- Closes the open end of the round barrel that houses a robot's elbow motor.
- Datum: the barrel's axis and its machined end face.
- The face is a ring, 148 mm outside and 122 mm inside, with four M5 threads, 10 mm deep, equally spaced on a 134 mm circle. A 1 mm rubber gasket lies on it.
- The motor's round tail, 56 mm across, stands 9 mm out of the barrel. Its plugs are reached with the cap off.
- No load but knocks from workpieces and tools.
- The motor has mains-level voltage, so the cap must be earthed to the barrel.
- IP65, weld spatter.
- The elbow around it is cast aluminium. 400 a year.

The cap can come from the same foundry as the elbow, sand-cast in A356. It is a plain cup that draws straight out of the sand, so it needs no core. Afterwards only the rim, the screw recesses and the holes are machined.

It is 149 mm across at the rim, 1 mm more than the barrel, and 39 mm high. The roof is 5 mm and the wall about 5.5 mm, thick enough for knocks. Some 25 mm stays free behind the motor's tail.

The screw circle lies inside the cap's outer wall, so normal screws could not be reached. Four scallops, 12 mm wide, are cut into the wall from outside, down to ears 9.5 mm thick. They clear the 10 mm serrated washers, which bite through to bare metal and earth the cap. Inside, the wall swells round each scallop, so that about 5 mm of metal remains and the cap stays closed to water.

The outside has 1.1 degrees of draft and the inside 1.5. The top edge is rounded by 4 mm.

CAD program (FreeCAD, mm):

```python
"""J3 cap."""

import math
import FreeCAD as App
import Part
from FreeCAD import Vector

DRAFT = 1.1  # sand castings
STOCK = 3  # left on cast faces that are machined
CLEAR = {3: 3.4, 4: 4.5, 5: 5.5, 6: 6.6, 8: 9, 10: 11, 12: 13.5, 14: 15.5}
CAP_D, CAP_H, CAP_WALL, CAP_PCD, CAP_EAR, CAP_SCALLOP = 148, 39, 5, 134, 9.5, 12

ROOM_DRAFT = 1.5
ROOM_CORNER = 6


def circle_of(pcd, count, start=0):
    return [(pcd / 2 * math.cos(a), pcd / 2 * math.sin(a)) for a in (math.radians(start + 360 * k / count) for k in range(count))]


def polar(centre, radius, angle):
    return centre + Vector(radius * math.cos(angle), radius * math.sin(angle), 0)


def arc(centre, radius, start, end):
    """An arc from one angle to another, in radians."""
    return Part.Arc(*[polar(centre, radius, a) for a in (start, (start + end) / 2, end)]).toShape()


def fillet_top(shape, z, radius):
    """Rounds the edges that lie at height z."""
    return shape.makeFillet(radius, [e for e in shape.Edges if abs(e.CenterOfMass.z - z) < 0.01])


def room_plan(z, inset=0):
    """The outline of the room at height z, moved inwards by the draft."""
    wall = CAP_D / 2 - CAP_WALL
    boss = CAP_SCALLOP / 2 + CAP_WALL
    pitch = CAP_PCD / 2
    # the corner arcs touch the wall from inside and the boss from outside
    a, b = wall - ROOM_CORNER, boss + ROOM_CORNER
    at_axis = math.acos((a**2 + pitch**2 - b**2) / (2 * a * pitch))
    at_boss = math.acos((b**2 + pitch**2 - a**2) / (2 * b * pitch))
    axis = Vector(0, 0, z)
    edges = []
    for k in range(4):  # bosses behind the scallops
        t = k * math.pi / 2
        edges += [
            arc(polar(axis, a, t - at_axis), ROOM_CORNER - inset, t - at_axis, t + at_boss),
            arc(polar(axis, pitch, t), boss + inset, t + math.pi + at_boss, t + math.pi - at_boss),
            arc(polar(axis, a, t + at_axis), ROOM_CORNER - inset, t - at_boss, t + at_axis),
            arc(axis, wall - inset, t + at_axis, t + math.pi / 2 - at_axis),
        ]
    return Part.Wire(edges)


def j3_cap_outside():
    slope = math.tan(math.radians(DRAFT))
    r = (CAP_D + 1) / 2
    body = Part.makeCone(r - STOCK * slope, r - (CAP_H + STOCK) * slope, CAP_H)
    return fillet_top(body, CAP_H, 4)


def j3_cap_room():
    top = CAP_H - CAP_WALL
    inset = (top + STOCK) * math.tan(math.radians(ROOM_DRAFT))
    room = Part.makeLoft([room_plan(-STOCK), room_plan(top, inset)], True, True)
    return fillet_top(room, top, 3)


def scallop():
    x, r = CAP_PCD / 2, CAP_SCALLOP / 2
    inner_a, inner_b = Vector(x, r, CAP_EAR), Vector(x, -r, CAP_EAR)
    outer_a, outer_b = Vector(x + CAP_SCALLOP, r, CAP_EAR), Vector(x + CAP_SCALLOP, -r, CAP_EAR)
    plan = Part.Wire([
        Part.Arc(inner_a, Vector(x - r, 0, CAP_EAR), inner_b).toShape(),
        Part.LineSegment(inner_b, outer_b).toShape(),
        Part.LineSegment(outer_b, outer_a).toShape(),
        Part.LineSegment(outer_a, inner_a).toShape(),
    ])
    return Part.Face(plan).extrude(Vector(0, 0, CAP_H))


cap = j3_cap_outside().cut(j3_cap_room())

# scallops for the screws
tool = scallop()
for k in range(4):
    cap = cap.cut(tool.rotated(Vector(0, 0, 0), Vector(0, 0, 1), 90 * k))

# screws
for x, y in circle_of(CAP_PCD, 4):
    cap = cap.cut(Part.makeCylinder(CLEAR[5] / 2, CAP_EAR + 2, Vector(x, y, -1)))

result = cap
Part.show(result)
```
